- Job: carry the fixed end of a flat cable that hangs in a loop behind a slide loader's column.
- Column: 40 x 40, corners R3, with a slot for M5 slot nuts down the middle of its left face. Datum: the slot's centreline on that face; y rearward.
- Cable: 9.5 x 1, hanging down with its middle at y 59 and its mid-plane 4.3 outside the column's face.
- Clip: holds the cable's mid-plane 1.3 above its seat. Its M2.5 screw is 9 nearer the column, and it ends 5.6 behind the cable's middle.
- Load: some grams of cable; 10 N from a hand.
- Moves with the column, indoors.
- 25 a year.

The clip's seat must lie 3 mm outside the column's face, so a flat strip of 3 mm sheet puts it there without a bend or spacer. I cut it by laser from 5052, 80 x 20 mm with R3 corners.

One M5 screw in the column's slot holds it and lets its height be set. The strip ends at y 70, 5.4 mm past the clip. The M2.5 thread is tapped straight into the sheet: 3 mm gives more than six turns, so no nut is needed.

A 10 N pull away from the column bends the strip at its M5 hole, 59 mm from the cable, where 14.5 mm of width remain. That gives 10 x 59 / (14.5 x 3² / 6) = 27 MPa and a movement of about 0.3 mm.

The part in FreeCAD (millimetres):

```python
"""Cable support."""

import FreeCAD as App
import Part
from FreeCAD import Vector

RIGHT, REAR = Vector(1, 0, 0), Vector(0, 1, 0)

CLEAR = {2: 2.4, 2.5: 2.9, 3: 3.4, 4: 4.5, 5: 5.5, 6: 6.6, 8: 9}
FLAT_CLIP_OFF = 9
SUPPORT = (80, 20, 3)
LOOP_Y = 59


def drill(shape, points, way, d, depth):
    """Holes into the face that looks this way."""
    return shape.cut([Part.makeCylinder(d / 2, depth, p, -way) for p in points])


part = Part.makeBox(SUPPORT[2], SUPPORT[0], SUPPORT[1], Vector(-SUPPORT[2], -10, -SUPPORT[1] / 2))
corners = [e for e in part.Edges if abs(e.Length - SUPPORT[2]) < 1e-6]
part = part.makeFillet(3, corners)
part = drill(part, [Vector()], RIGHT, CLEAR[5], SUPPORT[2])
part = drill(part, [REAR * (LOOP_Y - FLAT_CLIP_OFF)], RIGHT, 2.5, SUPPORT[2])

result = part
Part.show(result)
```
